Two units of a boat's machinery need a seat across a pair of fore-and-aft bearers, 20 mm thick and centred 170 mm to either side of the centreline. From the seat's centre, x forward and y to port, a 6 kg motor controller, 280 mm long, has four M5 holes 240 × 188 mm apart about (0, −100), and a 2.2 kg water separator, 150 mm across and 340 tall, has four M5 holes 150 × 90 apart about (40, 100); both have 6 mm flanges. The bay is warm and damp, the boat can roll right over, and six seats are needed a year.

The two units weigh 8.2 kg, or 80 N, which hang from the screws when the boat is upside down. On a 340 mm span that bends an 8 mm plate with less than 2 MPa, so strength doesn't set the thickness. The screws do: M5 × 12 through a 6 mm flange leaves 6 mm of thread, and 8 mm of plate holds all of it.

I choose 6061 aluminium because it takes those threads well, and anodise it for the damp.

At 370 × 420 mm the plate reaches past both bearers and holds both units' feet with a margin. Four 9 mm holes at x = ±165, y = ±170 take M8 screws into the middle of the bearers' edges. They lie outside the units' feet, so a key reaches them.

It is laser-cut flat, then drilled and tapped.

CAD program (build123d, mm):

```python
"""Machinery shelf."""

from build123d import *

def corners(x, y):
    return [(i * x / 2, j * y / 2) for i in (-1, 1) for j in (-1, 1)]


def spots(places, points, z=0):
    """The points of a hole pattern, on each of the places."""
    return [place * Pos(x, y, z) for place in (places if isinstance(places, list) else [places]) for x, y in points]


BEARER_Y, BEARER_TOP = 170, 1400
MAST_X = 1570
PIPE_X = 10
SPOOL_Y = 100
MACHINE_SHELF, MACHINE_SHELF_HOLES = (370, 420, 8), [(x, y) for x in (-165, 165) for y in (-BEARER_Y, BEARER_Y)]
MACHINE_SHELF_AT = Pos(1540, 0, BEARER_TOP)
FOOT = 6  # mounting flange of the bought units
CONTROLLER_HOLES = corners(240, 188)
CONTROLLER_AT = MACHINE_SHELF_AT * Pos(0, -100, MACHINE_SHELF[2])
TRAP_AT = Pos(MAST_X + PIPE_X, SPOOL_Y, BEARER_TOP + MACHINE_SHELF[2])
TRAP_HOLES = corners(150, 90)
SHELF_UNIT_SCREW_AT = spots(CONTROLLER_AT, CONTROLLER_HOLES, FOOT) + spots(TRAP_AT, TRAP_HOLES, FOOT)
CLEARANCE = {3: 3.4, 4: 4.5, 5: 5.5, 6: 6.6, 8: 9, 10: 11, 12: 13.5, 16: 17.5}


def holes(points, d):
    """Through holes along z."""
    with Locations(*points):
        Hole(d / 2)


def holes_for(places, d, home=Pos(), depth=None):
    """Holes on the axes of screws and fittings, in a piece that stands at home."""
    with Locations(*[home.inverse() * place for place in places]):
        Hole(d / 2, depth)


def rounded(length, width, radius, at=(0, 0, 0)):
    with BuildSketch(Plane(origin=at)) as sketch:
        RectangleRounded(length, width, radius)
    return sketch.sketch


with BuildPart() as shelf:
    extrude(rounded(*MACHINE_SHELF[:2], 15), MACHINE_SHELF[2])
    holes(MACHINE_SHELF_HOLES, CLEARANCE[8])
    holes_for(SHELF_UNIT_SCREW_AT, 5, MACHINE_SHELF_AT)

result = shelf.part
```
